- Removable rear half of a scroll vacuum pump's housing; it compresses gas against the orbiting scroll's rear face.
- Datum: shaft axis and orbiting plate's mid-plane; depth rearwards, angles anticlockwise seen from the motor.
- Orbiter, on a circle of 5 mm radius: face at depth 6. Its 3.88 mm wall reaches depth 39.8 along sixteen quarter-arcs about a 4.5 mm square's corners, radii 27–94.5, from 190°. Its hub fills the first turn to the same depth.
- Tip seals, on both scrolls: 1.9×3 mm strips on sponge cord.
- Front housing: joint at depth 22, O-ring groove 261–268 mm across, six M6 threads at radius 138 from 30°, 6 mm dowels at radius 138.5, 38° and 218°.
- Shaft: 35×7 seal, depth 41–48; 28×16 needle bearing, depth 52–68, carrying 500 N.
- Three crank pins with M5 nuts, at radius 114, 90°, 210° and 330°, swing 5 mm and reach depth 12.
- Full vacuum inside; fan air behind.
- Comes off every 8,000 hours.
- 1,000 a year.

Technicians remove this half to reach the seals, so it has no gas ports. I cast it in A356 in a gravity die, stress-relieve and machine it, then hard anodise it, because the orbiter's tip seals rub on its floor and the gas can be damp. The bearing and seal bores, dowel holes and jack threads are plugged meanwhile: the coat would take 0.025 mm off the 6.02 mm dowel hole, and its 6 mm dowel would jam.

Its channel is 14.12 mm wide, which leaves the orbiting wall 0.12 mm each side. Where both flanks seal, the fixed wall is 3.88 mm thick. The last turn's outside seals nothing and stays as cast.

Atmosphere presses the housing on its joint with 0.1 N/mm² × π × 131² = 5.4 kN. The floor is 10 mm thick, with 20 mm fins for stiffness and cooling.

One dowel hole is round and the other a radial slot, so small spacing errors don't jam them. Two M6 threads, 12 mm long, take case screws that jack the housing off.

A 22 mm relief cuts into the wall at the upper crank. The nut sweeps a radius of 5 + 4.6 mm and clears it by over 1 mm.

The part in build123d (millimetres):

```python
"""Outer scroll, the housing's rear half. It is built with depth along +Z and mirrored at the end: in the result Z points at the motor, and depth d lies at z = -d."""

from math import ceil, copysign, cos, degrees, hypot, radians, sin, sqrt, tan
from build123d import *

STOCK = 1
DRAFT = 1
RIB_DRAFT = 2
LEAD_IN = 0.5
LEAD_ANGLE = 30
CUT = Mode.SUBTRACT
CLEAR = {4: 4.5, 5: 5.5, 6: 6.6, 8: 9, 10: 11}
THROW, WRAP_PITCH, WRAP_HEIGHT, QUARTERS = 5, 18, 34, 16
FIRST_RADIUS, WRAP_START, WRAP_DRAFT = 27, 190, 1.5
FLANK_GAP, TIP_GAP, HALF_PLATE = 0.12, 0.2, 6  # the anodising takes 0.025 off each gap
HALF_WALL = (WRAP_PITCH / 2 - THROW - FLANK_GAP) / 2
HALF_ROOM = WRAP_PITCH / 2 - HALF_WALL
FLOOR = HALF_PLATE + WRAP_HEIGHT
FIXED_TIP = HALF_PLATE + TIP_GAP
SEAL_GROOVE = 2
SEAL_LOCK = 0.8
SEAL_HEIGHT = 3
CUSHION_ROOM = 1.4
SEAL_DEPTH = SEAL_HEIGHT + CUSHION_ROOM
FIXED_SEAL = (WRAP_PITCH / 2, 0.25)
CASE_R = 136.5
CHAMBER_R = 129
JOINT = -22
BACK = 50
HUB_R = 46
HUB_TOP = 70
BOLT_R, CASE_BOLT_R, LUG_R, OUTER_LUG_TOP, JACK_ANGLE, JACK_THREAD_L = 137, 138, 8, 52, 34, 12
DOWEL_R = 138.5
DOWEL_ANGLE = 38
DOWEL_DEPTH = 9
SEAL_OD = 35
OUTER_SEAL_Z = 48
NEEDLE_BORE = 27.97
DOWEL_SLIP, DOWEL_SLOT = 6.02, 6.6  # a round hole and a radial slot in the piece that comes off
PIN_R = 114
PIN_ANGLES = (90, 210, 330)
CAP_W = 21


def polar(r, angle, centre=(0, 0)):
    return centre[0] + r * cos(radians(angle)), centre[1] + r * sin(radians(angle))


def ring_of(r, count, first=0):
    return [polar(r, first + k * 360 / count) for k in range(count)]


DOWELS = ring_of(DOWEL_R, 2, DOWEL_ANGLE)
PIN_CRANKS = [polar(PIN_R, a) for a in PIN_ANGLES]
CASE_BOLTS, JACKS = ring_of(CASE_BOLT_R, 6, 30), ring_of(CASE_BOLT_R, 2, JACK_ANGLE)


def arc(centre, r, start, end):
    """Steps (x, y, radius) of a quarter turn at most; a positive radius turns left."""
    n = -int(-abs(end - start) // 90)
    return [(*polar(r, start + (end - start) * k / n, centre), r if end > start else -r) for k in range(1, n + 1)]


def spiral_point(quarter, offset=0):
    """So many quarter turns along the orbiting wrap's middle line, and so far outside it."""
    centre = polar(WRAP_PITCH / 4 / sqrt(2), WRAP_START + 90 * int(quarter) + 135)
    return polar(FIRST_RADIUS + int(quarter) * WRAP_PITCH / 4 + offset, WRAP_START + 90 * quarter, centre)


def spiral(start, end, offset=0):
    way = 1 if end > start else -1
    stops = sorted({start, end, *range(ceil(min(start, end)), ceil(max(start, end)))})[::way]
    return [(*spiral_point(b, offset), way * (FIRST_RADIUS + int(min(a, b)) * WRAP_PITCH / 4 + offset)) for a, b in zip(stops, stops[1:])]


def along(offset, start=0, end=QUARTERS):
    return [spiral_point(start, offset), *spiral(start, end, offset)]


def band(half, offset, start=0, end=QUARTERS):
    """A spiral strip with round ends."""
    first, last = WRAP_START + 90 * start, WRAP_START + 90 * end
    return [*along(offset + half, start, end), *arc(spiral_point(end, offset), half, last, last + 180),
            *spiral(end, start, offset - half), *arc(spiral_point(start, offset), half, first - 180, first)]


def seal_runs(offset, start):
    """A tip seal's groove in lengths of half a turn; where their round ends overlap, a waist of 1.83 pinches the seal."""
    locks = [q + 0.5 for q in range(1, QUARTERS, 2)]
    beyond = [q + degrees(SEAL_LOCK / (FIRST_RADIUS + int(q) * WRAP_PITCH / 4 + offset)) / 90 for q in locks]
    return [(offset, a, b) for a, b in zip([start, *beyond], [*locks, QUARTERS])]


def wrap_and_hub(half):
    """The orbiting wrap growing out of its hub; wider by the throw, it is the room in a fixed scroll."""
    return [spiral_point(0, half), *spiral(0, QUARTERS, half), *arc(spiral_point(QUARTERS), half, WRAP_START, WRAP_START + 180),
            *spiral(QUARTERS, 4, -half), *arc(spiral_point(0, WRAP_PITCH / 2), WRAP_PITCH / 2 - half, WRAP_START, WRAP_START - 180)]


def spoke(start, end, width, angle, centre=(0, 0)):
    """A radial strip with round ends."""
    inner, outer, r = polar(start + width / 2, angle, centre), polar(end - width / 2, angle, centre), width / 2
    return [polar(r, angle - 90, outer), *arc(outer, r, angle - 90, angle + 90), polar(r, angle + 90, inner), *arc(inner, r, angle + 90, angle + 270)]


def profile(outline, plane=Plane.XY):
    with BuildSketch(plane) as sketch:
        with BuildLine():
            for a, b in zip(outline, [*outline[1:], outline[0]]):
                if len(b) == 3:
                    RadiusArc(a[:2], b[:2], -b[2])
                elif hypot(b[0] - a[0], b[1] - a[1]) > 1e-6:
                    Line(a[:2], b)
        make_face()
    return sketch.sketch


def prism(outline, z0, z1, taper=0):
    """An outline extruded from z0 to z1, narrowing by its draft."""
    with BuildPart() as part:
        extrude(profile(outline, Plane.XY.offset(z0)), z1 - z0, dir=(0, 0, 1))
        if taper:
            draft(part.faces().filter_by(Axis.Z, reverse=True), Plane.XY.offset(z0), taper if z1 > z0 else -taper)
    return part.part


def turned(outline):
    with BuildPart() as part:
        revolve(profile(outline, Plane.XZ), Axis.Z)
    return part.part


def boss(r, z0, z1, taper=RIB_DRAFT):
    return turned([(0, z0), (r, z0), (r - abs(z1 - z0) * tan(radians(taper)), z1), (0, z1)])


def rod(d, z0, z1, places=((0, 0),), mode=Mode.ADD, on=Location()):
    with Locations(*[on * Pos(x, y, (z0 + z1) / 2) for x, y in places]):
        Cylinder(d / 2, abs(z1 - z0), mode=mode)


def hole(d, z0, z1, places=((0, 0),), on=Location()):
    rod(d, z0, z1, places, CUT, on)


def seat(d, mouth, floor, places=((0, 0),)):
    """The bore for a bearing or seal, with its lead-in."""
    cone = mouth + copysign(LEAD_IN / tan(radians(LEAD_ANGLE)), floor - mouth)
    bore = turned([(0, mouth), (d / 2 + LEAD_IN, mouth), (d / 2, cone), (d / 2, floor), (0, floor)])
    add([Pos(at) * bore for at in places], mode=CUT)


def dowel_holes(z0, z1):
    hole(DOWEL_SLIP, z0, z1, DOWELS[:1])
    add(prism(DOWEL_SLOT_OUTLINE, z0, z1), mode=CUT)


def sleeve(bore, outside, z0, z1):
    return turned([(bore / 2, z0), (outside / 2, z0), (outside / 2, z1), (bore / 2, z1)])


DOWEL_SLOT_OUTLINE = spoke(-DOWEL_SLOT / 2, DOWEL_SLOT / 2, DOWEL_SLIP, DOWEL_ANGLE, DOWELS[1])


def wrap_and_fins():
    """The hub is cast solid, so that its feeder stands on it alone."""
    add(prism(band(HALF_WALL + 2 * STOCK, WRAP_PITCH / 2), FLOOR, FIXED_TIP - STOCK, WRAP_DRAFT))
    add(boss(HUB_R, BACK, HUB_TOP + STOCK))
    fin = prism(spoke(58, 122, 5, 0), BACK, HUB_TOP, RIB_DRAFT)
    with PolarLocations(0, 18):
        add(fin)


def cut_fixed_wrap():
    add(prism(wrap_and_hub(HALF_ROOM), 0, FLOOR), mode=CUT)
    for run in seal_runs(*FIXED_SEAL):
        add(prism(band(SEAL_GROOVE / 2, *run), 0, HALF_PLATE + SEAL_DEPTH), mode=CUT)


def lugs(r):
    """Six screw lugs; two reach on to the dowels."""
    return [[polar(BOLT_R + r, a), *arc((0, 0), BOLT_R + r, a, b), *arc(polar(BOLT_R, b), r, b, b + 180), *arc((0, 0), BOLT_R - r, b, a), *arc(polar(BOLT_R, a), r, a - 180, a)]
            for turn in (0, 180) for a, b in ((turn + 30, turn + DOWEL_ANGLE), (turn + 90,) * 2, (turn + 150,) * 2)]


def outer_scroll_casting():
    with BuildPart() as scroll:
        add(boss(CASE_R - 1, -JOINT - STOCK, BACK, DRAFT))
        add([prism(lug, -JOINT - STOCK, OUTER_LUG_TOP + STOCK, DRAFT) for lug in lugs(LUG_R - 1)])
        add(boss(CHAMBER_R - 2, -JOINT - STOCK, FLOOR - STOCK), mode=CUT)
        wrap_and_fins()
    return scroll.part.mirror(Plane.XY)


NUT_ROOM = 14

with BuildPart() as scroll:
    add(outer_scroll_casting().mirror(Plane.XY))
    rod(400, FIXED_TIP, HUB_TOP, mode=Mode.INTERSECT)
    add([sleeve(240, 320, 0, -JOINT), sleeve(250, 320, OUTER_LUG_TOP, HUB_TOP)], mode=CUT)
    cut_fixed_wrap()
    hole(CAP_W + 1, 0, NUT_ROOM, PIN_CRANKS[:1])  # the upper pin crank's nut passes the wrap
    seat(SEAL_OD, FLOOR, OUTER_SEAL_Z)
    seat(NEEDLE_BORE, HUB_TOP, FLOOR)
    hole(CLEAR[6], 0, HUB_TOP, CASE_BOLTS)
    hole(6, 0, HUB_TOP, JACKS)  # two case screws jack the scroll off its dowels
    hole(CLEAR[6], JACK_THREAD_L - JOINT, HUB_TOP, JACKS)
    dowel_holes(0, DOWEL_DEPTH - JOINT)

result = scroll.part.mirror(Plane.XY)
```
